The front half of a driverless cart holds its driven wheels. This cover closes the lower part of that bay on each side, to keep feet and trolleys out.

From the middle of the opening:
- Two level rails, 25 mm square, run 47.5 mm above and below.
- Both rails have M5 threads at -160, 0 and 160 mm along them. The frame is welded, so a thread may stray by 0.7 mm.
- The posts at both ends are 25 mm wide, with outer edges 231.25 mm away, and should be covered.
- The outer edges of the rails are 60 mm above and below; the cover may not hang lower.

A kick may bring 200 N on a 100 mm length between the rails. The cover is wiped wet, scraped and touched by hand. The workshop needs 80 a year.

Between the rails the sheet spans only 70 mm. A 200 N kick on a 100 mm strip gives 200 x 70/4 = 3,500 N mm; at 1.2 mm thick that is 146 MPa, below the yield of stainless 304. The rails do the stiffening, so the cover stays a flat laser-cut sheet without folds.

It measures 462.5 x 120 mm, flush with the posts' outer edges and the rails' top and bottom. One outline fits both sides of the cart.

The six holes are 6.5 mm. That leaves an M5 screw 0.75 mm each way, just over the 0.7 mm that the threads may stray, and a 9.5 mm button head still covers the hole. The corners are rounded to 2 mm because hands touch them. Left square, a laser-cut edge in 1.2 mm stainless can cut a hand that wipes it, so the whole outline has a 0.3 mm chamfer on both faces. Polished stainless takes scrapes without rusting.

CAD program (build123d, mm):

```python
"""Side skirt."""

from build123d import *

FRAME_L = 900
TUBE = 25
FLOOR_GAP = 35
WAIST = 155
END_X = (FRAME_L - TUBE) / 2
LOW_Z = FLOOR_GAP + TUBE / 2
WAIST_Z = WAIST - TUBE / 2
FRAME_HOLE = 6.5  # for M5 screws into the welded frame, whose holes stray by 0.7
EDGE_BREAK = 0.3  # chamfer on the cut edges that a hand meets
SKIRT_T, SKIRT_H = 1.2, WAIST - FLOOR_GAP
SKIRT_L = END_X + TUBE
SKIRT_SCREWS = (-160, 0, 160)  # along the side rails
SKIRT_ROWS = (LOW_Z - FLOOR_GAP - SKIRT_H / 2, WAIST_Z - FLOOR_GAP - SKIRT_H / 2)
SKIRT_HOLES = [(x, y) for x in SKIRT_SCREWS for y in SKIRT_ROWS]

with BuildPart() as skirt:
    with BuildSketch():
        RectangleRounded(SKIRT_L, SKIRT_H, 2)
        with Locations(*SKIRT_HOLES):
            Circle(FRAME_HOLE / 2, mode=Mode.SUBTRACT)
    extrude(amount=SKIRT_T)
    chamfer([e for f in skirt.faces().filter_by(Axis.Z) for e in f.outer_wire().edges()], EDGE_BREAK)

result = skirt.part
```
